A narrow sheet tower hides the focus motor on the microscope carriage of a mask aligner. We need its side wall toward the microscopes.

Datum is the carriage plate's top and the tower's front face. Seen from the side, the tower is 114 mm deep and 187 mm high, with a 38 mm bevel at 45° on its upper front edge. Front, top and back are polished sheets 1.5 mm thick with outer bend radii of 3 mm; the wall closes their edges. The tower stands through an opening in a polished hood whose roof lies 110 to 111.5 mm above the datum, with a 1 mm gap beside this wall.

A beam passes sideways through this side, 36 to 64 mm behind the front, and its top rises to 27 mm above the datum. The motor's cable leaves the same way. The tower is lowered over motor and beam once they are fitted. It carries no load. 40 a year, for a cleanroom.

This wall can't reach the carriage plate: the beam goes through it, and the tower has to come down over that beam. I therefore end it 66 mm above the plate. The beam's highest position is 39 mm lower, and the cable has the same way out.

The open part does not show. The hood's roof lies at 110 mm, so the wall still reaches 44 mm below it, and nobody sees under its edge through the 1 mm gap.

Above that, the outline follows the tower: 114 mm deep, with the 38 mm bevel and corners of 3 mm radius that match the bends of the neighbouring sheets. The wall covers those sheets' edges, so the weld runs along the outer corner, where it can be polished flush.

It is a flat piece of 1.5 mm stainless 304, cut by laser. The same steel and thickness as its neighbours weld evenly and take the same polish, and bare stainless sheds no paint in a cleanroom.

The model, in build123d:

```python
"""Tower inner cheek.

The code's sizes are in the machine's coordinates: the carriage plate's top is z = 1134, and the tower's front face is y = 118.
The finished piece has its origin on the plate's top, in the middle of the tower's width and depth, 57 mm behind the front face; y points to the back and z up.
"""

from build123d import *

def about(middle, size):
    return middle - size / 2, middle + size / 2


class Span:
    """The room that a piece or feature takes: from and to along x, y and z."""

    def __init__(self, x, y, z):
        self.x, self.y, self.z = (tuple(sorted(v)) for v in (x, y, z))
        (self.x0, self.x1), (self.y0, self.y1), (self.z0, self.z1) = self.x, self.y, self.z
        self.xm, self.ym, self.zm = (sum(v) / 2 for v in (x, y, z))
        self.size = (self.x1 - self.x0, self.y1 - self.y0, self.z1 - self.z0)
        self.place = Pos(self.xm, self.ym, self.z0)
        self.datum = Plane.XY.shift_origin((-self.xm, -self.ym, 0)).offset(-self.z0)


RAIL_15 = dict(width=15, high=15, waist=11, pitch=60, hole=4.5, head=7.5, sink=5.3, top=28, gap=4.3, block=(61.4, 34), steel=39.4, holes=(26, 26), thread=4, deep=5)
BED_TOP = 1094
SKIN = 1.5
CARRIAGE = Span((-252, 210), (95, 290), (BED_TOP + RAIL_15["top"], BED_TOP + RAIL_15["top"] + 12))
FOCUS_XS = (-194, -150)
TOWER = Span(about(FOCUS_XS[0], 41), (118, 232), (CARRIAGE.z1, 1321))
TOWER_BEVEL = 38
TOWER_SILL = 1200


def prism(corners, between, axis="z", mode=Mode.ADD):
    """An outline of corners (u, v) or (u, v, radius), drawn along an axis; u and v are the other two, in the order x, y, z."""
    low, high = sorted(between)
    plane = {"x": Plane.YZ.offset(low), "y": Plane.XZ.offset(-high), "z": Plane.XY.offset(low)}[axis]
    with BuildPart() as solid:
        with BuildSketch(plane) as outline:
            with BuildLine():
                Polyline(*[c[:2] for c in corners], close=True)
            make_face()
            for u, v, radius in (c for c in corners if len(c) > 2):
                fillet(outline.vertices().sort_by_distance((u, v, 0))[0], radius)
        extrude(amount=high - low, dir=plane.z_dir)
    add(solid.part, mode=mode)


def tower_path():
    t = TOWER
    return [(t.y0, t.z0), (t.y0, t.z1 - TOWER_BEVEL), (t.y0 + TOWER_BEVEL, t.z1), (t.y1, t.z1), (t.y1, t.z0)]


x = TOWER.x1 - SKIN
bottom = TOWER_SILL

t = TOWER
with BuildPart(t.datum) as cheek:
    prism([(t.y0, bottom), *[(*p, 2 * SKIN) for p in tower_path()[1:-1]], (t.y1, bottom)], (x, x + SKIN), "x")

result = cheek.part
```
